Long covers close the belt drives on both flanks of a robot's forearm. The joint under each must keep out dust and splashes to IP54.

- Both faces are flat, milled aluminium. The cover's rim is 11 mm wide and runs round a shape with straight sides and two half-round ends, 357 mm between end centres and 112 mm wide outside.
- Fifteen M4 screws stand on the middle of the rim, up to 71 mm apart along the sides.
- Tightened, the gap is to be 0.8 mm.
- Traces of grease may reach it, and it comes off whenever a belt is changed.
- One shape should serve left and right. With two per robot, that makes 200 a year.

A flat ring of nitrile rubber suits grease and repeated opening, where a bead of sealant would have to be scraped off each time. It is 1 mm thick, so the 0.8 mm gap squeezes it by a fifth.

The ring follows the rim at its full 11 mm width, 112 mm across outside and 90 inside. The fifteen screw holes are 4.5 mm and lie in the middle of the band, which leaves 3.25 mm of rubber on each side, so the seal is unbroken inside the screws.

The outline and the holes are symmetrical about the long axis, so the same piece fits either flank, either way up. It is cut from sheet in one piece, without a joint that could leak.

CAD program (FreeCAD, mm):

```python
"""Side gasket."""

import math
import FreeCAD as App
import Part
from FreeCAD import Vector

FOREARM_LENGTH = 805
CLEAR = {3: 3.4, 4: 4.5, 5: 5.5, 6: 6.6, 8: 9, 10: 11, 12: 13.5, 16: 18}
GASKET = 1
SIDE_COVER, SIDE_COVER_REAR = ((0, 56), (5, 55), (14, 49), (20, 41)), 448  # height over the gasket, half width; centre of the rear end
SIDE_ROOM = ((0, 45), (16.5, 36))
SIDE_SCREW_Y, SIDE_SCREW_PITCH, SIDE_SCREW_ROWS, SIDE_SCREW_ANGLE = 50.5, 71, 6, 32


def polar(radius, angle, centre=(0, 0)):
    return centre[0] + radius * math.cos(math.radians(angle)), centre[1] + radius * math.sin(math.radians(angle))


SIDE_POINTS = [*((-k * SIDE_SCREW_PITCH, y) for y in (-SIDE_SCREW_Y, SIDE_SCREW_Y) for k in range(SIDE_SCREW_ROWS)), *(polar(SIDE_SCREW_Y, a) for a in (-SIDE_SCREW_ANGLE, SIDE_SCREW_ANGLE)), (SIDE_COVER_REAR - FOREARM_LENGTH - SIDE_SCREW_Y, 0)]


def holes(spots, d, depth):
    return [Part.makeCylinder(d / 2, depth, Vector(x, y, 0)) for x, y in spots]


def side_outline(height, half):
    rear = SIDE_COVER_REAR - FOREARM_LENGTH
    outline = [
        Part.LineSegment(Vector(rear, -half, height), Vector(0, -half, height)),
        Part.Arc(Vector(0, -half, height), Vector(half, 0, height), Vector(0, half, height)),
        Part.LineSegment(Vector(0, half, height), Vector(rear, half, height)),
        Part.Arc(Vector(rear, half, height), Vector(rear - half, 0, height), Vector(rear, -half, height)),
    ]
    return Part.Face(Part.Wire([edge.toShape() for edge in outline]))


gasket = side_outline(*SIDE_COVER[0]).extrude(Vector(0, 0, GASKET))
gasket = gasket.cut(side_outline(*SIDE_ROOM[0]).extrude(Vector(0, 0, GASKET)))
gasket = gasket.cut(holes(SIDE_POINTS, CLEAR[4], GASKET))

result = gasket
Part.show(result)
```
